A thruster pitches ±30° on a cross pin behind a hollow foil; design the piece that holds this pin in the foil. Datum: the pin's axis, x forward, z up.

The pin is 10 mm. Fork arms run on it with inner faces 50.4 mm apart. The skin is open over 68 mm of height from x = 35 aft. Ahead of that the foil is closed, and inside it is 27 mm wide at x = 35, 26 at the spar and 19 at x = 97. M3 skin screws come in from both sides at x = 41, z = ±20. The foil turns with this part round a fixed 24 mm spar at x = 67. A 5 mm lead passes upright at x = 46.

A lead screw stands at x = 22; its 5 mm tip ends at z = -0.5 and wants steadying. A 12 mm thick arm on it comes in from behind, as far as x = 33 and down to z = 11. The slide that carries this arm runs up and down behind x = -34.

Loads: 90 N thrust, up to 440 N from the pitch drive in a jam, and side knocks. Sea water; 12 a year.

Side load on the thruster tries to twist the pin out of a thin foil, so the block needs a long grip. A tongue shaped to the foil's inside reaches forward past the spar to x = 97 and fills the section with 0.1 mm of play. Behind it the body widens to 50 mm, which leaves each fork arm 0.2 mm.

I mill it from acetal. It doesn't corrode, the arms can rub on it, and 530 N on a 10 x 50 mm pin hole is only 1.1 MPa.

The spar passes through a 24.4 mm hole without touching, and the lead through one of 6 mm. The spar's hole leaves the tongue walls of only 0.9 mm, so the part ahead of it grips less than its length suggests: a hard side knock is left to the 20 mm of tongue behind the hole and to the skin screws. A pocket 14 mm wide, open at top and rear, takes the moving arm. Its floor at z = 7.5 stays 3.5 mm under the arm and leaves 2.5 mm over the pin's hole. A blind 5.5 mm hole in that floor steadies the screw's tip. Half the outline is cut from each side, and the pin's hole is reamed in a jig. A plain inner corner where the tongue meets the body wouldn't do: the 3 mm radius that a 6 mm cutter leaves there would meet the skin's edge and hold the block 1.9 mm too far aft. So the body's front face has a relief 6 mm wide and 3 mm deep right beside the tongue, on both sides and over the full height. The same cutter makes it, and bites 0.1 mm into the tongue so that no ridge is left.

The model, in build123d:

```python
"""Pivot block."""

import functools
import math
from typing import NamedTuple
from build123d import *

PITCH = {2: 0.4, 2.5: 0.45, 3: 0.5, 4: 0.7, 5: 0.8, 6: 1, 8: 1.25}  # ISO metric coarse
CLEAR = {2.5: 2.9, 3: 3.4, 4: 4.5, 5: 5.5, 6: 6.6, 8: 9}  # ISO 273 clearance holes
SPAR_D = 24
SPAR_WAY = SPAR_D + 0.4
FOIL_H, FOIL_NOSE, SKIN_T = 515, 54, 2
FLANK = ((7, 74), (None, 3), (205, 16), (None, 19), (440, 11), (None, 28))
NOTCH_X = -100
PIVOT_X, PIVOT_BLOCK_X, PIVOT_BLOCK_H, PIVOT_BLOCK_W, BLOCK_PLAY = -67, -32, 68, 50, 0.3
RIB_PLAY = 0.1
LEAD_X = -21
LEAD_HOLE = 6
NOTCH_RIB_SCREWS = (-26, -70)
TONGUE_SCREW_Z = 20
TONGUE_X = 30
RELIEF_D, RELIEF_BITE = 6, 0.1  # the cutter that clears the corners beside the tongue, and how far it bites into the tongue
PIVOT_D = 10
SCREW_X = -45
NUT_W = 14
POCKET_W = 14
POCKET_Z = 7.5
TIP_D = 5
TIP_L = 9


class Bore(NamedTuple):
    """A round hole. Its place lies at the mouth, with z pointing out of the work."""
    place: Location
    d: float
    depth: float
    pitch: float = 0
    blind: bool = False
    reamed: bool = False
    sink: float = 0
    recess: tuple = ()

    @property
    def core(self):
        return round((self.d - self.pitch) * 20) / 20 if self.pitch else self.d

    @property
    def drilled(self):
        return self.depth + 3 * self.pitch * self.blind


def plain(places, d, depth, **kind):
    return [Bore(place, d, depth, **kind) for place in places]


def tapped(places, d, depth, blind=True, pitch=None):
    return plain(places, d, depth, pitch=pitch or PITCH[d], blind=blind)


def facing(at, out):
    """A place whose z points along out."""
    return Plane(at, z_dir=out).location


def polar(r, angle):
    return r * math.cos(math.radians(angle)), r * math.sin(math.radians(angle))


def half_section(*points, along=Axis.Z):
    """The sketch of a turned piece, from corners (diameter, place on the axis[, chamfer])."""
    flat = [(z, d / 2) if along == Axis.X else (d / 2, z) for d, z, *_ in points]
    with BuildSketch() as section:
        Polygon(*flat, align=None)
        for spot, point in zip(flat, points):
            if len(point) > 2:
                chamfer(section.vertices().sort_by_distance(spot)[0], point[2])
    return section.sketch if along == Axis.X else Plane.XZ * section.sketch


@functools.cache
def drill_body(d, core, depth, drilled, blind, sink, recess):
    mouth = [(sink, 2), (sink, 0), (d, (d - sink) / 2)] if sink else [(recess[0], 2), (recess[0], -recess[1]), (d, -recess[1])] if recess else [(d, 2)]
    if not blind:
        end = [(d, -depth - 1), (0, -depth - 1)]
    else:
        end = [(d, -depth), *([(core, -depth), (core, -drilled)] if drilled > depth else []), (0, -drilled - 0.3 * core)]
    with BuildPart() as body:
        revolve(half_section((0, 2), *mouth, *end), Axis.Z)
    return body.part


def holes(bores):
    return [b.place * drill_body(b.d, b.core, b.depth, b.drilled, b.blind, b.sink, b.recess) for b in bores]


def flank(inset=0.0):
    """One side of the foil's section, inset from its outside: (start, end, radius or None, heading at the start)."""
    at, heading, out = Vector(FOIL_NOSE - inset, 0), 90, []
    for radius, size in FLANK:
        if radius:
            end = at + Vector(polar(radius - inset, heading + 90)) + Vector(polar(radius - inset, heading + size - 90))
        else:
            end = at + Vector(polar(size, heading))
        out.append((at, end, radius and radius - inset, heading))
        at, heading = end, heading + (size if radius else 0)
    return out


def on_flank(x, inset=0.0):
    """The point of the flank at x, and the way that it faces."""
    start, _, radius, heading = next(part for part in flank(inset) if part[1].X <= x)
    if not radius:
        return start + Vector(polar((x - start.X) / math.cos(math.radians(heading)), heading)), Vector(polar(1, heading - 90))
    centre = start + Vector(polar(radius, heading + 90))
    out = Vector(x - centre.X, math.sqrt(radius**2 - (x - centre.X) ** 2))
    return centre + out, out / radius


def on_skin(xs, zs, inset=0.0):
    return [facing((at.X, side * at.Y, z), (out.X, side * out.Y, 0)) * Pos(0, 0, -inset) for z in zs for x in xs for at, out in [on_flank(x)] for side in (1, -1)]


def foil_section(inset, tail=None):
    """The sketch of all that lies inside the inset flanks, back to tail."""
    with BuildSketch() as section:
        with BuildLine():
            for start, end, radius, _ in flank(inset):
                RadiusArc(start, end, -radius) if radius else Line(start, end)
            mirror(about=Plane.XZ)
            Line(end, (end.X, -end.Y))
        make_face()
        if tail:
            with Locations((tail, 0)):
                Rectangle(FOIL_H, FOIL_H, align=(Align.MIN, Align.CENTER), mode=Mode.INTERSECT)
    return section.sketch


RIB_INSET = SKIN_T + RIB_PLAY
PIVOT_BLOCK_TOP = PIVOT_BLOCK_H / 2 - BLOCK_PLAY
PIVOT_BLOCK_FRONT = PIVOT_BLOCK_X - BLOCK_PLAY - PIVOT_X
PIVOT_BLOCK_BORES = [Bore(Pos(-PIVOT_X, 0, PIVOT_BLOCK_TOP), SPAR_WAY, 2 * PIVOT_BLOCK_TOP), Bore(Pos(LEAD_X - PIVOT_X, 0, PIVOT_BLOCK_TOP), LEAD_HOLE, 2 * PIVOT_BLOCK_TOP),
                     Bore(Pos(SCREW_X - PIVOT_X, 0, POCKET_Z), CLEAR[TIP_D], TIP_L + 1, blind=True)]  # the last only steadies the screw's tip
PIVOT_BLOCK_JIG_BORES = [Bore(facing((0, PIVOT_BLOCK_W / 2, 0), (0, 1, 0)), PIVOT_D, PIVOT_BLOCK_W, reamed=True),
                         *tapped([Pos(-PIVOT_X, 0, 0) * place for place in on_skin(NOTCH_RIB_SCREWS[:1], (TONGUE_SCREW_Z, -TONGUE_SCREW_Z), RIB_INSET)], 3, 7)]


def pivot_block_outline():
    with BuildSketch() as outline:
        add(Pos(-PIVOT_X, 0) * foil_section(RIB_INSET, PIVOT_X))  # the tongue fills the foil and takes the thruster's side load
        with Locations((TONGUE_X - PIVOT_X, 0)):
            Rectangle(FOIL_NOSE, PIVOT_BLOCK_W, align=(Align.MIN, Align.CENTER), mode=Mode.SUBTRACT)
        with Locations((PIVOT_BLOCK_FRONT, 0)):
            RectangleRounded(PIVOT_BLOCK_FRONT + PIVOT_X - NOTCH_X, PIVOT_BLOCK_W, 2, align=(Align.MAX, Align.CENTER))
        relief_y = on_flank(PIVOT_BLOCK_X, RIB_INSET)[0].Y + RELIEF_D / 2 - RELIEF_BITE
        with Locations(*[(PIVOT_BLOCK_FRONT, side * relief_y) for side in (1, -1)]):
            Circle(RELIEF_D / 2, mode=Mode.SUBTRACT)  # a radius left in these corners would meet the skin's edge
    return outline.sketch


def pivot_block_pocket():
    with BuildSketch() as pocket:
        with Locations((SCREW_X - PIVOT_X + NUT_W, 0)):
            RectangleRounded(-NOTCH_X, POCKET_W, 5.5, align=(Align.MAX, Align.CENTER))
    return pocket.sketch


with BuildPart() as part:
    extrude(pivot_block_outline(), PIVOT_BLOCK_TOP, both=True)
    extrude(Pos(0, 0, POCKET_Z) * pivot_block_pocket(), PIVOT_BLOCK_H, mode=Mode.SUBTRACT)
    add(holes(PIVOT_BLOCK_BORES + PIVOT_BLOCK_JIG_BORES), mode=Mode.SUBTRACT)

result = part.part
```
